- Sheet for the rotor of a hybrid stepper motor, 1.8 degrees a step. The rotor has two packs, each 10 mm long, on either side of a ring magnet 26 mm across.
- The stator round it has a 30 mm bore and teeth 0.8 mm wide at 7.2° pitch. The air gap is to be 0.1 mm.
- Shaft seat: 8.02 mm, pressed.
- The packs must be set half a tooth, 3.6°, apart when they are pressed on, and true to a flat on the shaft.
- Speed up to 600 rpm, torque 0.45 N m.
- Both packs use the same sheet: 800,000 a year.

With 7.2 degrees between teeth, the rotor has 50 of them, and at a 0.1 mm gap it measures 29.8 mm. The teeth are 0.8 mm wide like the stator's, with round-bottomed grooves 0.8 deep.

I stamp the sheet from 0.5 mm M400-50A in a progressive die, 20 to a pack. Four half-sheared pegs on a 19 mm circle lock the sheets, so a pack is handled as one piece. Its 8 mm bore and its teeth are then ground in one holding, because a stamped edge wanders too much for this gap. The 0.02 mm press on the shaft carries the torque.

Two 2.5 mm holes on the same circle take the pins of the pressing jig. They set one pack half a tooth from the other, and both to the shaft's flat. One sheet therefore serves both packs, with no second die and no way to mix them up.

The part in build123d (millimetres):

```python
"""Rotor lamination."""

import math
from build123d import *

SHEET_T = 0.5
STATOR_BORE = 30
TEETH, TOOTH_W, TOOTH_H = 50, 0.8, 0.8
TOOTH_PITCH = 360 / TEETH
DIMPLES, DIMPLE_D, DIMPLE_H = 4, 1.4, 0.25  # half-sheared pegs, which the blanking punch clinches into the sheet before
AIR_GAP = 0.1
ROTOR_BORE = 8
ROTOR_D = STATOR_BORE - 2 * AIR_GAP
INDEX_HOLE_D, INDEX_HOLE_CIRCLE = 2.5, 19  # for the pins that set the halves half a tooth apart, and true to the shaft's flat
UP = (Align.CENTER, Align.CENTER, Align.MIN)


def polar(radius, degrees):
    return radius * math.cos(math.radians(degrees)), radius * math.sin(math.radians(degrees))


ROTOR_DIMPLES = [polar(INDEX_HOLE_CIRCLE / 2, 360 / DIMPLES * (k + 0.5)) for k in range(DIMPLES)]
STATOR_GROOVE_W, ROTOR_GROOVE_W = (math.pi * d / TEETH - TOOTH_W for d in (STATOR_BORE, ROTOR_D))

with BuildPart() as sheet:
    with BuildSketch():
        Circle(ROTOR_D / 2)
        with PolarLocations(ROTOR_D / 2, TEETH, TOOTH_PITCH / 2):
            SlotOverall(2 * TOOTH_H, ROTOR_GROOVE_W, mode=Mode.SUBTRACT)
    extrude(amount=SHEET_T)
    Hole(ROTOR_BORE / 2)
    with PolarLocations(INDEX_HOLE_CIRCLE / 2, 2):
        Hole(INDEX_HOLE_D / 2)
    with Locations(*ROTOR_DIMPLES):
        Cylinder(DIMPLE_D / 2, SHEET_T + DIMPLE_H, align=UP)
        Cylinder(DIMPLE_D / 2, DIMPLE_H, align=UP, mode=Mode.SUBTRACT)

result = sheet.part
```
